The rear wall of a generator canopy is 2 mm steel sheet with a service opening, 584 mm wide and 1,196 mm high. A removable cover closes it from outside. With the air baffle on its back the cover weighs about 25 kg.

Four M8 bolts hold it, 310 mm either side of the opening's centre line and 400 mm above and below its middle. Only the outside can be reached when the cover goes on. The bolts come out at every service of the alternator, over many years and in the wet.

Design the part that receives the bolts behind the sheet, one for each side of the opening; 600 a year. The cover overlaps the opening by 36 mm all round.

An M8 thread in 2 mm sheet has about one and a half turns and would strip after a few services. A bar of 8 mm S235 behind the sheet gives 8 / 1.25 = 6.4 turns, and nobody has to hold a nut inside.

Each bar is 30 mm wide and carries both bolts of its side, tapped M8, 800 mm apart. Centred on the bolt line it stays 3 mm back from the opening's edge, so it doesn't narrow the way in.

Two small blocks would hold the bolts as well. I run the bar the full 1,196 mm instead, because the cut-out leaves a long limp edge in the wall, and the welded bar stiffens it. The blank is a plain rectangle, laser-cut with its tapping holes, and the same bar serves left and right.

CAD program (CadQuery, mm):

```python
"""Access frame bar. The origin is the middle of one face, level with the opening's middle and 310 mm from its centre line; y points up."""

import cadquery as cq

ACCESS_ZS, ACCESS_BAR_W, ACCESS_BAR_T = (694, 1890), 30, 8  # heights of the opening's lower and upper edges above the ground; the bar's width and thickness
w = ACCESS_BAR_W
h = ACCESS_ZS[1] - ACCESS_ZS[0]
t = ACCESS_BAR_T
holes = [(0, -400), (0, 400)]
d = 8

result = (
    cq.Workplane("XY")
    .rect(w, h)
    .extrude(t)
    .faces(">Z")
    .workplane(origin=(0, 0, t))
    .pushPoints(holes)
    .hole(d)
)
```
